- Five keys for the front panel of a power supply: each closes a contact on the circuit board under it and comes back by itself.
- Datum (mm): the middle of the board's top face. The board is 60 square and has bare contact pads under the keys.
- Housing: inner face 6.5 above the board, outer face 8.5.
- Its openings: 56.5 x 5.5 at y 26, and 25.5 x 5.5 at x ±15.25, y -14.5 and -23.
- Three housing ribs, 1.2 thick, come down to 0.75 above the board at y 15, -9.8 and -27.8, and must clamp the part.
- An LCD of 53 x 20 stands on the board at y 1.5. Four lamps shine up at x ±6.5 and ±19.5, y 20.
- Fingers should feel a travel of 0.5 to 1.5.
- 50,000 a year, indoors.

Return spring, guide and contact can all be one piece of silicone, which replaces five keys and five springs. It is compression-moulded from a weighed charge.

The base is a 60 mm square mat, 1 mm thick, which the housing's ribs squeeze to 0.75 mm. Each key stands on a sloping web about 0.4 mm thick all round. The web folds under the finger and lifts the key again; its force is still to be tested.

Under each key hangs a rib 2.4 mm wide that ends 0.8 mm above the board, which sets the travel. The rib is printed with carbon to bridge the contact. On the long key it is 46 mm long, so a press near one end also closes the contact.

The air under the keys needs a way out, for the mat lies on the board all round each hollow. On a short key a full press takes up about 96 of the hollow's 230 mm³, and sealed air would push back with almost 9 N; if it leaked out, suction could hold the key down. So a channel 1.5 mm wide and 0.3 mm deep runs across the mat's underside along each row of keys, from hollow to hollow and out at both side edges (x ±30), where no housing rib pinches it.

The keys rise to 9.7 mm, 1.2 mm proud of the housing, with about 0.3 mm round them in its openings. Their top edges are rounded to 0.5 mm. The mat is cut away 0.3 mm clear of the LCD and has four small windows for the lamps.

The model, in FreeCAD:

```python
"""Keypad. Each key stands on a thin web that returns it; the carbon-printed rib under it closes a contact on the board."""

import math

import FreeCAD as App
import Part
from FreeCAD import Vector

DRAFT = 1
PANEL_Z = 25.5
KEYS = [(0, 26, 56, 5), *[(x, y, 25, 5) for y in (-14.5, -23) for x in (-15.25, 15.25)]]  # x, y, length, height
KEY_PROUD, KEY_STROKE = 1.2, 0.8
LAMPS = [(x, 20) for x in (-19.5, -6.5, 6.5, 19.5)]
LCD = (53, 20, 4.5)
LCD_Y = 1.5
MAT_Z = 17
MAT = 60
MAT_T = 1
CHANNEL = (1.5, 0.3)  # width, depth


def outline(at, size, z, corner):
    """The wire of a rounded rectangle at height z."""
    dx, dy = size[0] / 2 - corner, size[1] / 2 - corner
    arcs = [
        Part.makeCircle(corner, Vector(at[0] + i * dx, at[1] + j * dy, z), Vector(0, 0, 1), start, start + 90)
        for i, j, start in ((1, 1, 0), (-1, 1, 90), (-1, -1, 180), (1, -1, 270))
    ]
    edges = []
    for arc, following in zip(arcs, arcs[1:] + arcs[:1]):
        edges += [arc, Part.makeLine(arc.Vertexes[-1].Point, following.Vertexes[0].Point)]
    return Part.Wire(edges)


def drafted(at, size, z, draft=DRAFT, corner=1):
    """A rectangle at z[0] that narrows on its way to z[1]."""
    inset = abs(z[1] - z[0]) * math.tan(math.radians(draft))
    end_size = (size[0] - 2 * inset, size[1] - 2 * inset)
    start = outline(at, size, z[0], corner)
    end = outline(at, end_size, z[1], corner - inset)
    return Part.makeLoft([start, end], True, True)


def windows(spots, size, corner=1, depth=3):
    """Rounded rectangles through a sheet that lies at the XY plane."""
    return Part.makeCompound([
        Part.Face(outline(spot, size, -depth, corner)).extrude(Vector(0, 0, 2 * depth))
        for spot in spots
    ])


def keypad_body():
    top = PANEL_Z + KEY_PROUD - MAT_Z
    body = Part.Face(outline((0, 0), (MAT, MAT), 0, 1)).extrude(Vector(0, 0, MAT_T))
    for x, y, long, high in KEYS:
        body = body.fuse(drafted((x, y), (long + 2, high + 2), (MAT_T, MAT_T + 1), 45, 1.8))
        body = body.fuse(drafted((x, y), (long, high), (MAT_T + 1, top), 0.5, 0.8))
    body = body.removeSplitter()
    rims = [edge for face in body.Faces if face.CenterOfMass.z > top - 0.01 for edge in face.Edges]
    return body.makeFillet(0.5, rims)


keypad = keypad_body()
for x, y, long, high in KEYS:
    keypad = (
        keypad
        .cut(windows([(x, y)], (long + 0.9, high + 0.9), 1.4, MAT_T))
        .cut(drafted((x, y), (long + 0.9, high + 0.9), (MAT_T, MAT_T + 1), 45, 1.4))
        .fuse(drafted((x, y), (long - 10, 2.4), (MAT_T + 1, KEY_STROKE), corner=0.6))
    )
keypad = keypad.cut(windows([(0, LCD_Y)], (LCD[0] + 0.6, LCD[1] + 0.6), 0.5, MAT_T))
keypad = keypad.cut(windows(LAMPS, (3, 1.8), 0.3, MAT_T))
# Channels in the underside let the air out from under each row of keys, to both side edges
keypad = keypad.cut(windows([(0, y) for y in {key[1] for key in KEYS}], (MAT + 2, CHANNEL[0]), 0.3, CHANNEL[1]))

result = keypad.removeSplitter()
Part.show(result)
```
